The top of a rover's electronics box opens for battery changes and carries the camera mast. From the box's centre (x ahead, y left), it rests on flat flanges that run from x = -128 to 128, beginning about 79 mm either side. Hinge posts with M3 threads stand under it at x = +-105, y = -93.5, and thumb screws, M3, come up at x = +-105, y = 91. The mast weighs about 0.7 kg; it stands on three M4 posts with 12 mm washers, 31 mm from the point x = 83, y = 0, at -90, 30 and 150 degrees, and its leads come down between them. A lamp reaching to x = 161 is to be covered. A visitor may lean on it with 100 N at x = -160. A self-adhesive film goes on top. The rover's case allows 380 x 380 mm. Twenty a year.

Film has to stick and thumb screws need durable threads. ABS does both: adhesive holds on it, and brass inserts melt into it. Acetal would refuse the glue.

The leaning hand sets the thickness. If a strip only 60 mm wide carried the 100 N across the 158 mm between the flanges, 6 mm sheet would see 100 x 158 / 4 / 360 = 11 MPa. The hand is also 32 mm behind the flanges' ends, and on a strip as narrow that overhang adds 100 x 32 / 360 = 9 MPa. Even both together, 20 MPa, are only half of the 40 or so at which ABS yields.

The lid is routed, 330 x 280 mm, a six-cornered plate with rounded corners. A laser would melt the edges of ABS this thick, and the fumes hold hydrogen cyanide. Its front edge, at x = 165, covers the lamp.

The leads get a 46 mm hole between the posts, which still leaves 2 mm of flat beyond each post's washer. The posts have 4.5 mm holes. The hinge screws are countersunk, so that the film lies flat over them, and two 4 mm holes take the inserts for the thumb screws.

The part in FreeCAD (millimetres):

```python
"""Lid."""

import math
import FreeCAD as App
import Part
from FreeCAD import Vector

PAN_X = 83
PLATE = 6
CLEAR = {2: 2.4, 3: 3.4, 4: 4.5, 5: 5.5, 6: 6.6}
SUNK_HEAD = 6.8  # countersink for ISO 10642 M3
INSERT = {3: (4, 4), 4: (5, 5)}  # heat-set brass inserts: hole and length
BOX_W = 155
LID_CORNERS = [(140, 65, 25), (50, 102, 38), (-145, 113, 20)]
LID_HOLE = 46
HINGE_X = 105
HINGE_LEG = 16
HINGE_Y = -BOX_W / 2 - HINGE_LEG
LID_SCREWS = [(s * HINGE_X, 91) for s in (-1, 1)]
POST_R = 31
POST_ANGLES = (0, 120, 240)
PAN_TURN = -90  # turns the posts to -90, 30 and 150 degrees


def sin(angle):
    return math.sin(math.radians(angle))


def cos(angle):
    return math.cos(math.radians(angle))


def polar(r, angle, about=(0, 0)):
    """The point r along a direction."""
    return Vector(about[0] + r * cos(angle), about[1] + r * sin(angle), 0)


def hull(*circles):
    """A face wrapped round circles (x, y, radius), anticlockwise; a radius of 0 is a sharp corner."""
    pairs = list(zip(circles, circles[1:] + circles[:1]))
    ways = [math.degrees(math.atan2(b[1] - a[1], b[0] - a[0]) + math.asin((a[2] - b[2]) / math.dist(a[:2], b[:2]))) for a, b in pairs]
    edges = []
    for (a, b), way, after in zip(pairs, ways, ways[1:] + ways[:1]):
        start = way - 90
        edges.append(Part.LineSegment(polar(a[2], start, a), polar(b[2], start, b)).toShape())
        if b[2]:
            turn = (after - way) % 360
            edges.append(Part.Arc(polar(b[2], start, b), polar(b[2], start + turn / 2, b), polar(b[2], start + turn, b)).toShape())
    return Part.Face(Part.Wire(edges))


def holes(d, points):
    """Cylinders for round holes through the plate."""
    return [Part.makeCylinder(d / 2, PLATE, Vector(p[0], p[1], 0)) for p in points]


def lid_outline():
    return hull(*LID_CORNERS, *[(x, -y, r) for x, y, r in LID_CORNERS[::-1]])


lid = lid_outline().extrude(Vector(0, 0, PLATE))

hinge_screws = [(s * HINGE_X, HINGE_Y) for s in (-1, 1)]
cuts = holes(LID_HOLE, [(PAN_X, 0)])
cuts += holes(CLEAR[4], [polar(POST_R, a + PAN_TURN, (PAN_X, 0)) for a in POST_ANGLES])
cuts += holes(INSERT[3][0], LID_SCREWS)
cuts += holes(CLEAR[3], hinge_screws)
for tool in cuts:
    lid = lid.cut(tool)

sink = (SUNK_HEAD - CLEAR[3]) / 2  # depth of a 90 degree countersink
for x, y in hinge_screws:
    lid = lid.cut(Part.makeCone(CLEAR[3] / 2, SUNK_HEAD / 2, sink, Vector(x, y, PLATE - sink)))

result = lid
Part.show(result)
```
